- Holds the two ends of a compression-spring cartridge together, running through the middle of one spring.
- Upper end: a socket of 20.1 mm, 5 mm deep, over a 13.5 mm hole in a beam.
- Lower end: stands on the floor of a recess in the lower spring seat, over another 13.5 mm hole.
- The two floors are 481 mm apart. A second, equal rod stands 106 mm beside it.
- Two plastic spring guides with 20.2 mm bores sit on the rod. The upper one slides by up to 56 mm as the arm moves.
- Pull: up to 9.65 kN. If the spring breaks, the rod must keep the pieces in line.
- Dry, closed space.
- Two to a robot, 800 a year.

Guides slide on this rod for the life of the arm, so it needs a hard, smooth surface. Ground shafting of 20 mm comes with one and only has to be sawn and faced, so nothing is ground in our shop.

Each end gets an M12 thread, 27 mm deep, in the middle. Screws come through the neighbours' holes and draw the rod's end faces tight against the two floors. An outside thread would have to be cut through the hard skin. Round the threads 201 mm² remain, so the pull gives 9,650 / 201 = 48 MPa in the rod. In the screw it is 9,650 / 84 = 114 MPa, before tightening.

The length is 481 mm between faces turned square. Both rods of a pair must match, or the beam hangs crooked.

Each end has a chamfer of 0.5 mm, turned along with the face. The socket leaves only 0.05 mm round the rod, so a sharp edge could ride on the radius that a tool leaves at the floor, and keep the end face off it. The chamfer clears a radius of up to 0.5 mm, even with the rod against the socket's wall. A sharp edge would also scrape the guides' bores as they are pushed on.

CAD program (build123d, mm):

```python
"""Tie rod."""

import math
from dataclasses import dataclass
from build123d import *

PITCH = {3: 0.5, 4: 0.7, 5: 0.8, 6: 1, 8: 1.25, 10: 1.5, 12: 1.75, 16: 2}
LEAD = 0.5  # lead-in chamfer
SPRING = dict(wire=15, outer=80, coils=20, free=478, fitted=430)
YOKE_TOP = 158
ROD = 20
ROD_SUNK = 5
ROD_SCREW = 12
ROD_THREAD = 27
SEAT = dict(end=76, waist=50, blend=12, lower=20, upper=32)  # outline of both spring seats, and the thickness of each
SPRING_GUIDE = dict(outer=48, long=100, flange=3, pilot=26, play=0.2)
YOKE_GAP, TENSION = 2, 3  # under the lower seat; how far the tensioning screw draws the upper seat off the beam
LOWER_SEAT = YOKE_TOP + YOKE_GAP + SEAT["lower"]  # the seats' faces toward the springs
UPPER_SEAT = LOWER_SEAT + SPRING["fitted"] + 2 * SPRING_GUIDE["flange"]
BEAM_LOW = UPPER_SEAT + SEAT["upper"] + TENSION
TIE_ROD = BEAM_LOW - LOWER_SEAT + 2 * ROD_SUNK


def facing(origin, normal, across):
    """A work plane whose z looks out of the piece."""
    return Plane(origin=origin, z_dir=normal, x_dir=across)


def top(z, x=0, y=0):
    return facing((x, y, z), (0, 0, 1), (1, 0, 0))


def under(z, x=0, y=0):
    return facing((x, y, z), (0, 0, -1), (1, 0, 0))


def chamfered(profile):
    """The corners (r, z) of a turned profile; a third figure chamfers its corner."""
    out = []
    for before, here, after in zip([profile[-1], *profile], profile, [*profile[1:], profile[0]]):
        for other in (before, after) if len(here) > 2 else ():
            share = here[2] / math.dist(here[:2], other[:2])
            out.append((here[0] + (other[0] - here[0]) * share, here[1] + (other[1] - here[1]) * share))
        if len(here) == 2:
            out.append(here)
    return out


def turned(profile, plane=Plane.XY):
    """A solid of revolution about the plane's z."""
    with BuildPart() as solid:
        with BuildSketch(Plane.XZ):
            with BuildLine():
                Polyline(*chamfered(profile), close=True)
            make_face()
        revolve(axis=Axis.Z)
    return plane.location * solid.part


def closed(side):
    """A list of (radius, z), closed along the axis."""
    return [(0, side[0][1]), *side, (0, side[-1][1])]


def rod(plane, d, z0, z1, at=(0, 0)):
    return Solid.make_cylinder(d / 2, z1 - z0, facing(plane.from_local_coords((*at, z0)), plane.z_dir, plane.x_dir))


def block(plane, wide, high, corner, z0, z1, at=(0, 0)):
    with BuildPart() as solid:
        with BuildSketch(plane.offset(z0)):
            with Locations(at):
                RectangleRounded(wide, high, corner) if corner else Rectangle(wide, high)
        extrude(amount=z1 - z0)
    return solid.part


@dataclass
class Cut:
    """Holes or pockets at spots of a work plane, running down from it."""
    kind: str  # drill, tap, ream, bore, pocket, rim or mouth for the edge of a face or a hole, or back for a spot face or groove behind a narrower bore
    plane: Plane
    spots: list
    size: object  # a diameter; for a pocket or a rim, width, height and corner radius
    depth: float
    through: bool = False
    pitch: float = 0
    cored: float = 0  # diameter of the hole that is there before
    over: float = 0  # how far metal stands above the plane
    lead: float = 0
    fit: bool = False  # bored to H7, as is every bore with a lead-in


CENTRE = [(0, 0)]


def tapped(plane, spots, thread, depth, through=False):
    d, pitch = thread if isinstance(thread, tuple) else (thread, PITCH[thread])
    return Cut("tap", plane, spots, d, depth, through, pitch)


def rim_chip(wide, high, corner, depth):
    """What a chamfer takes off a round or rounded rectangular face; it reaches past the edge for the draft of a cast wall."""
    if wide == high == 2 * corner:
        return turned([(corner - depth, 0), (corner + 1, -depth - 1), (corner + 1, 0)])
    with BuildPart() as chip:
        add(block(Plane.XY, wide + 2, high + 2, corner + 1, -depth - 2, 0))
        with BuildSketch(top(-depth - 2)):
            RectangleRounded(wide + 4, high + 4, corner + 2)
        extrude(amount=depth + 3, taper=45, mode=Mode.SUBTRACT)
    return chip.part


def pilot_drill(cut):
    """Diameter and full depth of the drill that goes ahead of a tap or reamer."""
    if cut.kind == "tap":
        return round((cut.size - cut.pitch) * 20) / 20, cut.depth + 2 * cut.pitch
    return cut.size - 0.2, cut.depth + 1


def cutters(cut):
    r, low = 0 if cut.kind in ("pocket", "rim") else cut.size / 2, -cut.depth - 0.5 * cut.through
    if cut.kind == "pocket":
        tool = block(Plane.XY, *cut.size, low, cut.over)
    elif cut.kind == "rim":
        tool = rim_chip(*cut.size, cut.depth)
    elif cut.kind == "mouth":
        tool = turned(closed([(r + cut.lead + 1, 1), (r - 1, low - 1)]))
    elif cut.kind in ("tap", "ream") and not cut.through:
        d, deep = pilot_drill(cut)
        tool = turned([(0, cut.over), (r, cut.over), (r, low), (d / 2, low), (d / 2, -deep), (0, -deep - d / 2 * math.tan(math.radians(20)))])
    elif cut.lead:
        tool = turned(closed([(r + cut.lead, 0), (r, -cut.lead), (r, low)]))
    else:
        tool = rod(Plane.XY, cut.size, low, cut.over)
    return [cut.plane.location * Pos(*spot) * tool for spot in cut.spots]


def machine(cuts):
    for cut in cuts:
        add(cutters(cut), mode=Mode.SUBTRACT)


def machined(blank, cuts=(), *less):
    with BuildPart() as piece:
        add(blank)
        machine(cuts)
        for solid in less:
            add(solid, mode=Mode.SUBTRACT)
    return piece.part


def tie_rod_cuts():
    return [tapped(end, CENTRE, ROD_SCREW, ROD_THREAD) for end in (under(0), top(TIE_ROD))]


# The chamfers clear the radius at the socket's floor, and spare the guides' bores
result = machined(turned(closed([(ROD / 2, 0, LEAD), (ROD / 2, TIE_ROD, LEAD)])), tie_rod_cuts())
```
